Two upright members side by side carry the shoulders of a serving robot. They stand on a steel plate whose top is 852 mm above the floor, centred 45 mm either side of the robot's axis and 28 mm ahead of it. Below the plate, 20 mm square tubes stand in the same places.

Each member is joined for good to an 8 mm steel bar behind it. The bar's front face is 18 mm ahead of the axis, and it spans heights from 1,076 to 1,132 mm. A small cable plate joins the same rear side at 1,000 mm. Nothing may stand above the bar's top edge.

The loaded tray hangs in front and bends each member forward with 15 N m, or 35 N m when a guest leans on it. Quantity: 600 a year.

A flat rear face is what both neighbours want, so this is square tube and not round. The 20 mm section continues the line of the tubes below, and the load passes straight through the plate between them.

With a 1.5 mm wall the section modulus is about 610 mm³. At 35 N m that gives 57 MPa, against a yield of 355 MPa for S355. The wall can still be welded, but it is thin beside the 8 mm bar: the arc must be aimed at the bar, or it burns through the tube.

The length is 272 mm, so the top ends at 1,124 mm. That gives 48 mm of overlap with the shoulder bar for a weld down each side, and stays 8 mm below the bar's top. The tube has square ends and no holes, so one saw cut per piece finishes it before welding.

The part in FreeCAD (millimetres):

```python
"""Mast tube. z = 0 is its lower end, 852 mm above the floor; x = y = 0 is the tube's own middle."""

import FreeCAD as App
import Part
from FreeCAD import Vector

PLATE = 4
TUBE, TUBE_WALL, TUBE_R = 20, 1.5, 2  # square tube: width, wall and outer corner radius
CORE_TOP = 1104
WAIST_PLATE_Z = 848
MAST_L = CORE_TOP + TUBE - WAIST_PLATE_Z - PLATE


def rounded_bar(width, radius, length):
    bar = Part.makeBox(width, width, length, Vector(-width / 2, -width / 2, 0))
    upright = [e for e in bar.Edges if abs(e.BoundBox.ZLength - length) < 0.01]
    return bar.makeFillet(radius, upright)


def square_tube(length):
    outer = rounded_bar(TUBE, TUBE_R, length)
    inner = rounded_bar(TUBE - 2 * TUBE_WALL, TUBE_R - TUBE_WALL, length)
    return outer.cut(inner)


result = square_tube(MAST_L)
Part.show(result)
```
